- Joins a gramophone's soundbox, about 120 g, to the tube that carries its sound away.
- The tube is brass, 14 mm outside.
- The soundbox's neck has a recess 17 mm in diameter and 7.5 mm deep, open at the end; beyond it the bore narrows to 15 mm.
- The two metals must not touch, or the tube's vibration reaches the diaphragm.
- The joint has to be airtight and grip by itself; a loose screw elsewhere only stops the soundbox turning or coming off.
- It is pushed together by hand and may be renewed after some years.
- 400 a year.

A short rubber sleeve can hold, seal and isolate at once, if it is squeezed enough to grip and not so much that it can't be pushed in.

The gap between tube and recess is (17 - 14) / 2 = 1.5 mm. I make the free sleeve 17.25 mm outside and 13.75 mm inside, a wall of 1.75 mm. Fitted, the wall is squeezed by 0.25 / 1.75, about a seventh, and presses on both metals all round. The length is 7.5 mm, which fills the recess.

With plain ends and no lips, it is cut from rubber tube and needs no mould. Common extruded tube won't do: 17.25 x 13.75 mm is no stock size, and a wall that varies by some 0.2 mm could leave only 0.05 mm of the squeeze. The tube is to be cured on a mandrel and ground outside, with its wall held to 1.75 ± 0.1 mm. The squeeze then stays between 0.15 / 1.65, or 9%, and 0.35 / 1.85, or 19%.

The part in CadQuery (millimetres):

```python
"""Isolator. Drawn free; squeezed by a seventh between neck and tube, it grips and seals."""

import cadquery as cq

SWAN_D = 14
ISOLATOR_D = 17
ISOLATOR_L = 7.5
ISOLATOR_SQUEEZE = 0.25

result = (
    cq.Workplane("XY")
    .circle((ISOLATOR_D + ISOLATOR_SQUEEZE) / 2)
    .circle((SWAN_D - ISOLATOR_SQUEEZE) / 2)
    .extrude(ISOLATOR_L)
)
```
